Four spacers hold a camera pod above the centre plate of a small quadcopter. They also locate the pod by themselves until its screws go in from below. Heights are from the plate's upper face.

- Below: a round pillar, 3.6 mm across and 3 mm high, on an ear 5 mm wide.
- Above: a pod foot 5.4 mm across, at 7.5 mm. A brass insert stands 0.5 mm out of it; its knurl measures 3.3 to 3.5 mm.
- An M2 screw runs through the middle and clamps with about 150 N.
- The spacer must lift off by hand, since some builders replace it with a board's grommet.
- It should be no wider than the ear.
- Used outdoors, with 1,200 needed a year.

A round piece with a bore at each end is turning work, and nylon PA6 rod is light and cuts cleanly.

The lower socket is 3.7 mm across and 3 mm deep, a slip fit on the pillar. The seat on top is 3.6 mm across and 0.5 mm deep, so it clears the knurl at its largest. Both mouths have a 0.15 mm chamfer that leads the parts in. Between them a 2.2 mm bore passes the screw.

At 4.7 mm the outside stays within the ear and leaves 0.5 mm of wall round the socket. The lower end face is then 4.8 mm², and 150 N puts at most 31 MPa on it. Nylon takes this but creeps slowly, so the screw should not rely on its tension alone to stay locked.

The model, in build123d:

```python
"""Standoff."""

from build123d import *

STANDOFF_D, STANDOFF_H, STANDOFF_EDGE = 4.7, 7.5, 0.15
PILLAR_H = 3.0
SOCKET_D = 3.7  # in the standoff, a slip fit on the pillar
INSERT_OUT = 0.5
INSERT_SEAT = 3.6  # in the standoff's top; it clears the knurl on the insert's proud end, 3.3 to 3.5 across
M2_CLEAR = 2.2
ON_BASE = (Align.CENTER, Align.CENTER, Align.MIN)


def from_below(points, z=0):
    return Locations(*[Location((x, y, z), (180, 0, 0)) for x, y in points])


with BuildPart() as standoff:
    Cylinder(STANDOFF_D / 2, STANDOFF_H, align=ON_BASE)
    with Locations((0, 0, STANDOFF_H)):
        Hole(INSERT_SEAT / 2, INSERT_OUT)
    chamfer(standoff.edges().group_by(Axis.Z)[-1].sort_by(SortBy.RADIUS)[0], STANDOFF_EDGE)
    with from_below([(0, 0)]):
        CounterBoreHole(M2_CLEAR / 2, SOCKET_D / 2, PILLAR_H)
    chamfer(standoff.edges().group_by(Axis.Z)[0].sort_by(SortBy.RADIUS)[0], STANDOFF_EDGE)

result = standoff.part
```
